500 a year. The piece joins a ball nut to a thrust rod and runs inside a 32 mm barrel.

From the rear comes the nut: body 21.97 mm x 26 long, then a nose M18 x 1, 10 long. From the front comes the rod, with an M18 x 1 thread 8 mm long and a 20 mm shoulder. Both are tightened to 20 N m and must not work loose.

Two bumpers face each other in the barrel, 123.5 mm apart. The stroke is 75 mm, with 2 mm free before each bumper. They are rings, 29 mm outside and 21 inside, and need a flat face to land on.

It carries two split guide bands, 28.8 mm inside, 31.9 outside and 6 wide, and a split magnet ring, 26 inside, 30.6 outside and 4 wide, which trips switches outside the barrel. A jam loads it with 2,300 N either way. Inside it is greasy and closed.

The length is what the bumpers leave: 123.5 - 75 - 4 = 44.5 mm. I turn it from 6061-T6, which is light and doesn't shunt the magnet's field as steel would. Outside, grooves, nut seat and thread are cut in one chucking, so the rod stays in line with the screw.

One M18 x 1 thread runs through the front 18.5 mm and takes the nut's nose and the rod, with 0.5 mm between them. The nut's body sinks fully into a 22 mm seat, so its end is flush and the bumper meets a flat face.

The outside is 31 mm, and only the bands touch the barrel. They sit near the two ends. The deeper magnet groove lies ahead of the nut seat, where 4 mm of wall remains under it; over the seat it would be 2 mm. The thinnest metal is 2.2 mm, from the groove's rear corner to the seat's: a ring of 165 mm2, which 2,300 N loads with only 14 MPa. Two flats, 27 mm across, take the spanner for 20 N m. Medium threadlocker, on threads wiped free of grease, keeps nut and rod from working loose.

The model, in build123d:

```python
"""Piston."""

from build123d import *

LEAD_IN = 0.5  # chamfer on both ends' outer edges and on the nut seat's mouth
NUT_D, NUT_L, NOSE_THREAD, NOSE_L = 22, 36, 18, 10
PISTON_D, PISTON_L = 31, 44.5
NUT_SEAT_L = NUT_L - NOSE_L  # the nut lies flush, so both land on the bumper
PISTON_AF, PISTON_FLAT_Z, PISTON_FLAT_L = 27, 12, 10
BAND_BORE = 28.8
BAND_W = 6
BAND_Z = (4, 35)
MAGNET_BORE, MAGNET_W, MAGNET_Z = 26, 4, 27
GROOVE_PLAY = 0.2
UP = (Align.CENTER, Align.CENTER, Align.MIN)


def rims(part, d, *levels):
    """The circular edges of that diameter at those heights."""
    return [e for e in part.edges().filter_by(GeomType.CIRCLE) if abs(2 * e.radius - d) < 1e-3 and any(abs(e.arc_center.Z - z) < 1e-3 and abs(e.center().Z - z) < 1e-3 for z in levels)]


def spanner_flats(across, z, length):
    """What is milled from a round piece to leave two flats from that height up."""
    with BuildPart() as waste:
        with Locations(*[(0, side * across, z) for side in (-1, 1)]):
            Box(across, across, length, align=UP)
    return waste.part


PISTON_GROOVES = [(BAND_Z[0], BAND_W, BAND_BORE), (MAGNET_Z, MAGNET_W, MAGNET_BORE), (BAND_Z[1], BAND_W, BAND_BORE)]  # z, width and bore of each ring

with BuildPart() as piston:
    Cylinder(PISTON_D / 2, PISTON_L, align=UP)
    Hole(NOSE_THREAD / 2)  # one thread takes the nut's nose and the thrust rod
    Cylinder(NUT_D / 2, NUT_SEAT_L, align=UP, mode=Mode.SUBTRACT)
    chamfer(rims(piston, PISTON_D, 0, PISTON_L) + rims(piston, NUT_D, 0), LEAD_IN)
    for z, width, bore in PISTON_GROOVES:
        with BuildSketch(Plane.XY.offset(z - GROOVE_PLAY / 2)):
            Circle(PISTON_D)
            Circle(bore / 2, mode=Mode.SUBTRACT)
        extrude(amount=width + GROOVE_PLAY, mode=Mode.SUBTRACT)
    add(spanner_flats(PISTON_AF, PISTON_FLAT_Z, PISTON_FLAT_L), mode=Mode.SUBTRACT)

result = piston.part
```
